- An end stop inside the tube of an electric cylinder; one sits at each end of the stroke.
- Must absorb about 25 J per hit, within 8 mm of squeeze, and recover.
- Held on a metal nose 50 mm across and 3 mm long, against a flat shoulder.
- Struck by a piston's flat end face, which covers at least the ring from 50 to 58 mm across.
- Outside it: a tube bore of 60 mm. Inside it: metal 40 mm across, passing through.
- At most 20 mm long.
- Greasy surroundings, no light.
- 2,400 a year.

A ring this simple needs no mould: it is a length sawn from extruded polyurethane tube, 95 Shore A, which stands grease and repeated hits.

The 49 mm bore is stretched 1 mm onto the nose and grips by itself, so a worn ring is pulled off by hand. The outside is 58 mm, 1 mm clear of the tube all round, or about 0.5 mm where the nose stretches it. Rubber keeps its volume when squeezed and needs somewhere to go; inward there are 4.5 mm between bore and metal.

At 18 mm long, 8 mm of squeeze is 44 % of its height. Stiffness is estimated at 1.7 kN/mm, which gives ½ × 1.7 × 8² = 54 J, about twice the hit. That figure is still to be tested on sawn rings. At 8 mm the room is all but full: 13.6 cm³ of rubber, and 15.7 − 2.1 = 13.6 cm³ between tube and inner metal, less the nose. So the ring stiffens sharply before it gets there. The hit itself needs only √(2 × 25 / 1.7) = 5.4 mm, with nearly a quarter of the room still free.

The part in FreeCAD (millimetres):

```python
"""Buffer."""

import FreeCAD as App
import Part
from FreeCAD import Vector

BUFFER_D, BUFFER_BORE, BUFFER_T = 58, 49, 18


def barrel(d, z0, z1):
    """A round step between two heights."""
    return Part.makeCylinder(d / 2, abs(z1 - z0), Vector(0, 0, min(z0, z1)))


buffer = barrel(BUFFER_D, 0, BUFFER_T).cut(barrel(BUFFER_BORE, 0, BUFFER_T))

result = buffer
Part.show(result)
```
